A robot's box head, 100 × 70 mm, turns 45° each way on four domed steel nuts 33 to 38 mm from the neck axis, and this board is the head's underside, which slides on them. The drive has only 30 N·mm, and the head weighs 1.2 N. From the axis, with y to the back: a hub comes up from below, with a spigot 9.8 mm across and 4 mm long, a 26 mm flange, and M3 screws at (±10, 0). A third M3 screw at (4.4, 16.4) hangs a catch that pulls down with up to 60 N when a hand leans 50 N on the head. All three screws end 5 to 6 mm above the board's underside. The head's side walls stand on top, each with two stub tenons 2 mm long, 12 mm wide (14.4 mm at the root) and 2.5 mm thick, at y = ±19 and x = 45 to 47.5. It is used indoors, and 50 are made a year.

Drag decides the underside. At a friction of 0.3 and about 35 mm, 1.2 N costs 13 N·mm, nearly half the drive. Paint could stick, so this face of the 5 mm plywood stays bare and is waxed. It also stays flat: the four mortises are cut from above, 2.5 mm deep, and never break through into the sliding face.

M3 threads won't last in plywood, so three 4.5 mm holes take knurled brass inserts, 5 mm long. They are pressed in from above, with a 7 mm flange on top. A pull from below then draws the flange on to the wood: 60 N on 22.6 mm² is 2.7 N/mm², and the knurl needn't hold it alone.

The hub's spigot centres in a 10 mm hole. Its lower rim is countersunk to 10.8 mm, which leads the spigot in and keeps a raised edge from holding the flange off. That is the only work from below, done in a drill jig.

The model, in CadQuery:

```python
"""Head floor."""

import math

import cadquery as cq

WIDTH, DEPTH, PLY = 100, 70, 5
SEAM = 0.4  # bevel that marks each level board's seam, and leads into its mortises
INNER_X = WIDTH / 2 - PLY
TENON_T = 2.5
TENON_PITCH = 38
MORTISE_L, MORTISE_W, MORTISE_DEPTH = 16.5, 2.7, 2.5
HUB_HOLE = 10
HUB_PCD = 20
HUB_SCREWS = 2
INSERT_HOLE = 4.5
KEEPER_R = 17
KEEPER_TURN = 75
KEEPER_SPOT = (
    KEEPER_R * math.cos(math.radians(KEEPER_TURN)),
    KEEPER_R * math.sin(math.radians(KEEPER_TURN)),
)

# A full-size level board, bevelled and mortised from above
board = (
    cq.Workplane("XY")
    .box(WIDTH, DEPTH, PLY, centered=(True, True, False))
    .faces(">Z")
    .workplane(origin=(0, 0, PLY))
    .rarray(2 * INNER_X + TENON_T, TENON_PITCH, 2, 2)
    .slot2D(MORTISE_L, MORTISE_W, 90)
    .cutBlind(-MORTISE_DEPTH)
    .faces(">Z")
    .edges()
    .chamfer(SEAM)
)

floor = (
    board.faces("<Z")
    .workplane(origin=(0, 0, 0))
    .cskHole(HUB_HOLE, HUB_HOLE + 2 * SEAM, 90)
    .faces(">Z")
    .workplane(origin=(0, 0, PLY))
    .polarArray(HUB_PCD / 2, 0, 360, HUB_SCREWS)
    .hole(INSERT_HOLE)
    .faces(">Z")
    .workplane(origin=(0, 0, PLY))
    .pushPoints([KEEPER_SPOT])
    .hole(INSERT_HOLE)
)

result = floor
```
